This is one of two halves that meet on the middle plane of an omni wheel and hold its rollers. Ideally one design serves for both, which makes 4,000 a year.

From the axle's centre: four rollers lie crosswise, 90 degrees apart, with their axes at 20.9 mm. Each turns with a 3 mm steel pin, 28 mm long. The roller's middle piece is 8 mm long and 17.2 mm across; its end pieces begin 7.4 mm from the middle. The pin is bare only between those pieces. The rollers touch the floor on a 59 mm circle, and nothing else may.

The wheel turns on a 5 mm axle between two plates 24 mm apart. The load may reach 11 N, and may act at a roller's tip, 19.2 mm from its middle. The floor is dry but dusty.

The rollers can't be threaded in later, so the halves close over their pins. PA6 suits the slow turning of steel pins and axle, and moulding forms all the seats at once.

Eight fins, 2.6 mm thick, stand in the 3.4 mm gaps of bare pin and leave 0.4 mm on each side. Their seats are 3.25 mm across. A load of 11 N at the tip puts 11 × 24.9/11.4 = 24 N on the nearer fin, about 3 MPa on its seat. The fins' corners reach 27.9 mm, inside the 29.5 mm floor circle.

The middle is a hollow box, 23.4 mm square with 2 mm walls, and clears the rollers by 0.6 mm. The sleeve is 11.5 mm long, so the pair is 23 mm wide. Its bore bears on a 2.9 mm land at the outer end, which puts the two bearings far apart.

Two spigots lie on one diagonal and two screw wells on the other, so a half turned over fits its twin. Each thread-forming screw bites 4.5 mm.

CAD program (build123d, mm):

```python
"""Omni hub half."""

from build123d import *

ROOT_R = 0.6  # inside corners of the mouldings
ROLLERS, ROLLER_ORBIT = 4, 20.9
PIN_L = 28
PIN_SEAT_D, PIN_GAP = 3.25, 2.2
FIN_T, FIN_OFFSET, FIN_REACH = 2.6, 5.7, 27
OMNI_BOX, OMNI_HALF_W, OMNI_WALL = 23.4, 11, 2
OMNI_SLEEVE_D, OMNI_SLEEVE_L, OMNI_BORE, OMNI_LAND = 9, 11.5, 5.25, 2.9
OMNI_POST_AT, OMNI_POST_D, OMNI_WELL_POST_D = 7.6, 5.6, 7.2
OMNI_SPIGOT_D, OMNI_SPIGOT_L, OMNI_SPIGOT_PLAY = 4, 1.2, 0.2
OMNI_WELL_D, OMNI_SCREW_Z, OMNI_PILOT_END, OMNI_CORED_D = 4.6, 3.2, 4, 3.2
SMALL_CLEAR = 2.4
SMALL_PILOT = 1.75
UP = (Align.CENTER, Align.CENTER, Align.MIN)
DOWN = (Align.CENTER, Align.CENTER, Align.MAX)
CUT = Mode.SUBTRACT
SIDES = (1, -1)
OMNI_ROOM = OMNI_BOX - 2 * OMNI_WALL
OMNI_WELLS = [(s * OMNI_POST_AT, s * OMNI_POST_AT) for s in SIDES]
OMNI_SPIGOTS = [(x, -y) for x, y in OMNI_WELLS]

with BuildPart() as half:
    with BuildSketch():
        Rectangle(OMNI_BOX, OMNI_BOX)
        with PolarLocations(0, 2, 0, 180):
            with Locations((0, FIN_OFFSET), (0, -FIN_OFFSET)):
                Rectangle(2 * FIN_REACH, FIN_T)
    extrude(amount=OMNI_HALF_W, taper=0.6)
    with BuildSketch(Plane.XZ):
        Polygon((0, 0), (FIN_REACH + 1.2, 0), (FIN_REACH + 1.2, 4.5), (ROLLER_ORBIT + 2, 8), (17, OMNI_HALF_W), (0, OMNI_HALF_W), align=None)
    revolve(axis=Axis.Z, mode=Mode.INTERSECT)
    with BuildSketch():  # hollow toward the other half
        Rectangle(OMNI_ROOM, OMNI_ROOM)
    extrude(amount=OMNI_HALF_W - OMNI_WALL, taper=0.6, mode=CUT)
    fillet(half.faces().filter_by(Plane.XY).filter_by_position(Axis.Z, 1, OMNI_HALF_W - 1).edges(), ROOT_R)
    Cone(OMNI_SLEEVE_D / 2 - 0.15, OMNI_SLEEVE_D / 2, OMNI_HALF_W - 1, align=UP)
    with Locations((0, 0, OMNI_HALF_W)):
        Cylinder(OMNI_SLEEVE_D / 2, OMNI_SLEEVE_L - OMNI_HALF_W, align=UP)
    for points, d in ((OMNI_SPIGOTS, OMNI_POST_D), (OMNI_WELLS, OMNI_WELL_POST_D)):
        with Locations(*points):
            Cone(d / 2, d / 2 + 0.15, OMNI_HALF_W - 1, align=UP)
    with Locations(*OMNI_SPIGOTS):  # each takes a screw that comes through the other half
        Cylinder(OMNI_SPIGOT_D / 2, OMNI_SPIGOT_L, align=DOWN)
        with Locations((0, 0, OMNI_PILOT_END)):
            Cone(SMALL_PILOT / 2 + 0.03, SMALL_PILOT / 2 - 0.03, OMNI_PILOT_END + OMNI_SPIGOT_L, align=DOWN, mode=CUT)
            Cone(OMNI_CORED_D / 2, OMNI_CORED_D / 2 + 0.15, OMNI_HALF_W - OMNI_PILOT_END, align=UP, mode=CUT)
    with Locations(*OMNI_WELLS):
        Cylinder((OMNI_SPIGOT_D + OMNI_SPIGOT_PLAY) / 2, OMNI_SPIGOT_L + OMNI_SPIGOT_PLAY, align=UP, mode=CUT)
        Cylinder(SMALL_CLEAR / 2, OMNI_SCREW_Z, align=UP, mode=CUT)
        with Locations((0, 0, OMNI_SCREW_Z)):
            Cone(OMNI_WELL_D / 2, OMNI_WELL_D / 2 + 0.1, OMNI_HALF_W - OMNI_SCREW_Z, align=UP, mode=CUT)
    Cylinder(OMNI_BORE / 2, OMNI_SLEEVE_L, align=UP, mode=CUT)
    Cone(OMNI_BORE / 2 + 0.15, OMNI_BORE / 2, OMNI_SLEEVE_L - OMNI_LAND, align=UP, mode=CUT)
    with PolarLocations(ROLLER_ORBIT, ROLLERS):
        Cylinder(PIN_SEAT_D / 2, PIN_L, rotation=(90, 0, 0), mode=CUT)
        Box(10, PIN_L, PIN_GAP, align=(Align.MIN, Align.CENTER, Align.CENTER), mode=CUT)

result = half.part
```
